We need the upper plate that ties a quadcopter's four arms together. Measure from the craft's centre, with the nose toward −y and +x to the craft's left.

The arms lie on the diagonals. Each offers M2.5 threads at radius 56.5, 11 mm to either side, and at radius 37, 7.5 mm to either side. A step in each arm, 30 mm wide, begins at radius 62.3, and the plate must end before it. In full thrust each arm pushes inward with 38 N.

The flight controller, 34 x 98 mm, is stuck on top with its centre at (0, 2). Leads with plugs up to 11 x 5 mm come up from below close beside its left flank, and one goes down on its right. On each diagonal a hex key must also reach a screw with a 4.7 mm head at radius 42, below the plate.

Outdoor use, 1,000 a year.

A flat plate with many openings suits routed laminate: 1.6 mm FR4, with no tool to pay for.

Its four straight edges lie at radius 62, 0.3 mm short of the arms' steps. Between them the sides curve in to 48.5 mm from the centre, so the plate measures about 110 mm square. Sixteen 2.9 mm holes take the arms' screws.

Slots of 26 x 9 mm lie 22 mm from the centre on all four sides. The left and right ones start at x = 17.5, just outside the controller's 17 mm half width, and pass the largest plug. On each diagonal a slot 23 x 8 mm, centred at radius 47.5, lets the key and the screw's head through.

There is also a 26 mm hole in the middle, and a narrower slot outside each wide one. The web between that hole and a wide slot is 4.5 mm. Even if it carried all 38 N, that would be 38/(4.5 × 1.6) = 5.3 MPa.

The model, in build123d:

```python
"""Top plate."""

import math
from build123d import *

ARM_ANGLES = (-45, -135, 135, 45)  # front left, front right, rear right, rear left
PLATE_T = 1.6
HUB_R, HUB_HALF = 62, 15.5  # the plate's edge at each arm
POST_SCREW = (56.5, 11)
TONGUE_SCREW = (37, 7.5)
M25_CLEAR = 2.9
TOP_WAIST = 48.5
TOP_BORE = 26
TOP_SLOTS = ((22, 26, 9), (37.5, 27, 5))  # distance from the centre, length, width
ROOT_SLOT = (47.5, 23, 8)  # over each arm's root: radius, length, width


def polar(radius, degrees):
    return radius * math.cos(math.radians(degrees)), radius * math.sin(math.radians(degrees))


def turned(degrees, x, y):
    c, s = polar(1, degrees)
    return c * x - s * y, s * x + c * y


def pair(x, y):
    return [(x, y), (x, -y)]


def top_plate_outline():
    with BuildSketch(mode=Mode.PRIVATE) as plate:
        with BuildLine():
            for angle in ARM_ANGLES:
                Line(turned(angle, HUB_R, -HUB_HALF), turned(angle, HUB_R, HUB_HALF))
                ThreePointArc(turned(angle, HUB_R, HUB_HALF), polar(TOP_WAIST, angle + 45), turned(angle + 90, HUB_R, -HUB_HALF))
        make_face()
        fillet(plate.vertices(), 3)
        Circle(TOP_BORE / 2, mode=Mode.SUBTRACT)
        for radius, length, width in TOP_SLOTS:
            with PolarLocations(radius, 4):
                SlotOverall(length, width, rotation=90, mode=Mode.SUBTRACT)
        with PolarLocations(ROOT_SLOT[0], 4, 45):
            SlotOverall(*ROOT_SLOT[1:], mode=Mode.SUBTRACT)
    return plate.sketch


POST_HOLES = [turned(angle, *at) for angle in ARM_ANGLES for at in pair(*POST_SCREW)]
TOP_HOLES = POST_HOLES + [turned(angle, *at) for angle in ARM_ANGLES for at in pair(*TONGUE_SCREW)]

with BuildPart() as plate:
    extrude(top_plate_outline(), PLATE_T, dir=(0, 0, 1))
    with Locations(*TOP_HOLES):
        Hole(M25_CLEAR / 2)

result = plate.part
```
